Inside a drone dock, one shelf carries the thermoelectric cooler and the electronics. Measure from the cooler's centre on the shelf's underside; x across, y to the back, in mm.

- Side frames: inner faces at x ±241; 4 mm rivets at y −160, −40, 80, 13 up.
- Below: an air duct, 84 mm deep, that runs from frame to frame on eight 4 mm rivets at x ±70 and ±190, y ±93. U-shaped foam seals against the frames, x ±233 to ±241, reach up to the underside at y ±81 to ±94.
- Hot sink below: M4 at (±68, ±60). Cold sink above, 120 long; modules 40 wide pass between them.
- Hood: M4 threads at (−150, ±54), (175, 0). Radio: (90, 68), (190, 68).
- Circuit boards: M3 standoffs at y −167 and −77, x −223, −93, −75, −5, 13, 133, 151, 221.
- 18 mm drain spouts at (−185, 0), (145, 0); one cable passage to the fans below.
- Cables need tying down.
- Under 1 kg; 10,000 a year; press limit 650 × 400.

The mass limit decides the metal. In 2 mm aluminium the shelf weighs about 0.7 kg; in steel it would be 2.1 kg. The blank, about 519 × 279 mm, fits the press, and with 53 openings to make at this volume, blanking and piercing in one stroke pays for its tool.

Both side flanges turn up. Turned down, they would cut into the foam seals under the shelf. At 22 mm high they hold the frame rivets and stiffen the shelf's two ends. The 482 mm span between the frames is stiffened by the duct, whose upright walls, 84 mm deep, run along it and are riveted on below.

A 126 × 56 mm window lets the modules touch both sinks and leaves 8 mm along their sides. Nuts and standoffs are pressed in, so screws go in from above. Pairs of 7 × 3 mm slots leave bars for cable ties at five places, and a 12 mm hole takes the fan leads' grommet.

The part in CadQuery (millimetres):

```python
"""Deck: the shelf. Heights count from the ground under the dock, so the shelf's underside lies at z = DECK_Z, not at 0."""

import math
import cadquery as cq

FRAME_X = 243
SHEET = 2  # frame sheets
INNER_X = FRAME_X - SHEET
FLANGE, HOLE_LINE = 22, 13  # width of a flange and the line of its holes, from the outside of the bend
DECK_Z, DECK_Y = 197, (-178, 101)
RIVET_HOLE = 4.1
CLINCH = {3: (4.2, 6.3, 1.5), 4: (5.4, 7.9, 2), 5: (6.4, 8.7, 2)}  # self-clinching nuts: shank, body and its height
GROMMET_HOLE = 12
DECK_GROMMET = (-200, -60)
DUCT_Y = 85
COLD_SINK = (120, 74, 47)
TEC = 40
TRAY_SPOUTS, SPOUT_D = [(-185, 0), (145, 0)], 18
HOOD_X = (-211, 167)
HOOD_Y = 46
BOARD_Y = -122
BOARD_W = 100
BOARD_MARGIN = 5
DOCK_BOARDS = {"power": (-158, 140), "charger": (-40, 80), "control": (73, 130), "driver": (186, 80)}  # x of the middle, and length
RADIO_AT = (140, 68)


def oblong(w, h, at=(0, 0)):
    return [(at[0] + a * w / 2, at[1] + b * h / 2) for a, b in ((-1, -1), (1, -1), (1, 1), (-1, 1))]


DUCT_RIVETS = [(x, s * (DUCT_Y + 8)) for x in (-190, -70, 70, 190) for s in (-1, 1)]
HOT_SINK_SCREWS = oblong(136, 120)
HOOD_SCREWS = [(-150, -HOOD_Y - 8), (-150, HOOD_Y + 8), (HOOD_X[1] + 8, 0)]
RADIO_SCREWS = [(RADIO_AT[0] + u, RADIO_AT[1]) for u in (-50, 50)]
BOARD_SCREWS = [p for x, length in DOCK_BOARDS.values() for p in oblong(length - 2 * BOARD_MARGIN, BOARD_W - 2 * BOARD_MARGIN, (x, BOARD_Y))]
DECK_TIES = {"battery rear": (-120, 80, 0), "battery end": (-223, 0, 90), "left rod": (206, 70, 90), "right rod": (224, 70, 90), "radio": (196, -20, 90)}  # x, y and heading
FRAME_RIVETS = [(y, DECK_Z + HOLE_LINE) for y in (-160, -40, 80)]  # y and z where the deck is riveted to the side frames

middle_y, depth = sum(DECK_Y) / 2, DECK_Y[1] - DECK_Y[0]

# the sheet with its two flanges turned up
inside = (
    cq.Workplane("XY", origin=(0, 0, DECK_Z + SHEET))
    .moveTo(0, middle_y)
    .rect(2 * (INNER_X - SHEET), depth + 2)
    .extrude(FLANGE)
    .edges("|Y and <Z")
    .fillet(SHEET)
)
deck = (
    cq.Workplane("XY", origin=(0, 0, DECK_Z))
    .moveTo(0, middle_y)
    .rect(2 * INNER_X, depth)
    .extrude(FLANGE)
    .edges("|Y and <Z")
    .fillet(2 * SHEET)
    .cut(inside)
)

window = (
    cq.Workplane("XY", origin=(0, 0, DECK_Z))
    .rect(COLD_SINK[0] + 6, TEC + 16)
    .extrude(SHEET)
    .edges("|Z")
    .fillet(3)
)
deck = deck.cut(window)

for d, places in (
    (RIVET_HOLE, DUCT_RIVETS),
    (4.5, HOT_SINK_SCREWS),
    (CLINCH[4][0], HOOD_SCREWS + RADIO_SCREWS),
    (CLINCH[3][0], BOARD_SCREWS),
    (GROMMET_HOLE, [DECK_GROMMET]),
    (SPOUT_D, TRAY_SPOUTS),
):
    holes = cq.Workplane("XY", origin=(0, 0, DECK_Z)).pushPoints(places).circle(d / 2).extrude(SHEET)
    deck = deck.cut(holes)

for x, y, heading in DECK_TIES.values():
    u, v = -math.sin(math.radians(heading)), math.cos(math.radians(heading))
    slots = (
        cq.Workplane("XY", origin=(0, 0, DECK_Z))
        .pushPoints([(x + s * u, y + s * v) for s in (-3.5, 3.5)])
        .slot2D(7, 3, heading)  # a bar for each cable tie
        .extrude(SHEET)
    )
    deck = deck.cut(slots)

# rivet holes through both flanges
rivet_holes = cq.Workplane("YZ").pushPoints(FRAME_RIVETS).circle(RIVET_HOLE / 2).extrude(FRAME_X, both=True)
deck = deck.cut(rivet_holes)

result = deck
```
